- The part links the hip hinge of a walking exoskeleton to the frame behind the waist, one on each side, and sets how deep the waist is.
- Datum: distances run backward from the axis of the hip drive, heights from the axis of the hip hinge pin, which lies fore and aft, 76 mm above the drive's axis.
- Front neighbour: a hinge fork with a step at 31 mm. M4 screws pass through it at 37 and 64 mm, in four rows at heights of ±4.5 and ±13.5 mm.
- Rear neighbour: a corner block reaching back to 187 mm, with M4 threads in the same rows and in five columns from 117 to 153 mm, 9 mm apart.
- The bar must also fix 9 and 18 mm further forward on the block.
- A lead clip needs an M3 thread at 100 mm, 14 mm up.
- Load: up to 64 N m of hip torque, in the plane of the bar.
- Worn indoors over clothing; 40 a year.

All the holes lie in one plane and the torque acts in that plane, so a flat plate does the job. It is laser-cut from 4 mm 7075, 40 mm high and 155.8 mm long. It starts 0.2 mm behind the fork's step and ends level with the block's rear edge.

The front has two columns of four 4.5 mm holes for the fork. The rear has three columns 9 mm apart. Moved forward by one or two columns, they still meet threads in all twelve places, which gives the three depths without a slot that could slip.

The weakest section runs through a column of four holes, with a modulus of 696 mm³. If the bar carried the whole torque alone it would see 64,000/696 = 92 MPa, far under the 500 MPa at which 7075 yields. The M3 thread for the clip sits between the two groups of holes.

CAD program (build123d, mm):

```python
"""Waist side bar."""

from collections import namedtuple
from build123d import *

def grid(xs, ys):
    return [(x, y) for x in xs for y in ys]


def level(spots, z):
    return [(x, y, z) for x, y in spots]


UP = (0, 0, 1)
STANDING = (Align.CENTER, Align.CENTER, Align.MIN)
PITCH = {3: 0.5, 4: 0.7, 5: 0.8, 6: 1.0}
CLEARANCE = {3: 3.4, 4: 4.5, 5: 5.5, 6: 6.6}
SUNK_HEAD = 2.24  # ISO 10642 head, in diameters
DRILL_POINT, CHISEL = 0.3, 0.6  # a point of 118 degrees, in diameters, and its edge
Holes = namedtuple("Holes", "kind size spots into depth blind", defaults=[False])
FORK_STEP = -31
WAIST_BAR_H = 40
SIDE_BAR_T = 4
SIDE_BAR_BACK = -187
BAR_ROWS = [-13.5, -4.5, 4.5, 13.5]
FORK_COLUMNS, GRID_COLUMNS = [-64, -37], [-153, -144, -135]


def drill(*tables):
    """Cuts tables of holes into the piece that is being built."""
    for holes in tables:
        size = holes.size
        d = {"tap": size - PITCH.get(size, 0), "clear": CLEARANCE.get(size), "sunk": CLEARANCE.get(size)}.get(holes.kind, size)
        depth = drilled_depth(holes)
        with Locations(*[Plane(spot, z_dir=holes.into) for spot in holes.spots]):
            if holes.kind in ("tap", "ream"):
                Cylinder(size / 2, holes.depth, align=STANDING, mode=Mode.SUBTRACT)
                d = min(d, size - 0.2)
            if holes.blind or holes.kind not in ("tap", "ream"):
                Cylinder(d / 2, depth, align=STANDING, mode=Mode.SUBTRACT)
            if holes.blind and holes.kind == "ream":
                with Locations((0, 0, depth)):
                    Cone(d / 2, CHISEL / 2, DRILL_POINT * (d - CHISEL), align=STANDING, mode=Mode.SUBTRACT)
            if holes.kind == "sunk":
                Cone(SUNK_HEAD * size / 2, d / 2, (SUNK_HEAD * size - d) / 2, align=STANDING, mode=Mode.SUBTRACT)


def drilled_depth(holes):
    """A blind hole is drilled deeper than it is tapped or reamed."""
    return holes.depth + holes.blind * {"tap": 1.6 * PITCH.get(holes.size, 0), "ream": 0.6}.get(holes.kind, 0)


def rounded(corners):
    """A closed outline through corners (x, y, radius)."""
    with BuildSketch() as outline:
        area = sum(a[0] * b[1] - b[0] * a[1] for a, b in zip(corners, corners[1:] + corners[:1]))
        Polygon(*[corner[:2] for corner in corners][::1 if area > 0 else -1], align=None)
        for x, y, radius in corners:
            if radius:
                fillet(outline.vertices().sort_by_distance((x, y, 0))[0], radius)
    return outline.sketch


def slab(outline, low, high, mode=Mode.ADD):
    """Extrudes an outline between two levels in the piece that is being built."""
    extrude(Pos(0, 0, low) * outline, amount=high - low, dir=UP, mode=mode)


def plate(outline, thick, *tables):
    with BuildPart() as part:
        slab(outline, 0, thick)
        drill(*tables)
    return part.part


SIDE_CLIP_AT = (-100, 14)
SIDE_BAR_TAP = Holes("tap", 3, [(*SIDE_CLIP_AT, 0)], UP, SIDE_BAR_T)

half = WAIST_BAR_H / 2
outline = rounded([(SIDE_BAR_BACK, -half, 2), (FORK_STEP - 0.2, -half, 1), (FORK_STEP - 0.2, half, 1), (SIDE_BAR_BACK, half, 2)])

result = plate(outline, SIDE_BAR_T, Holes("clear", 4, level(grid(FORK_COLUMNS + GRID_COLUMNS, BAR_ROWS), 0), UP, SIDE_BAR_T), SIDE_BAR_TAP)
```
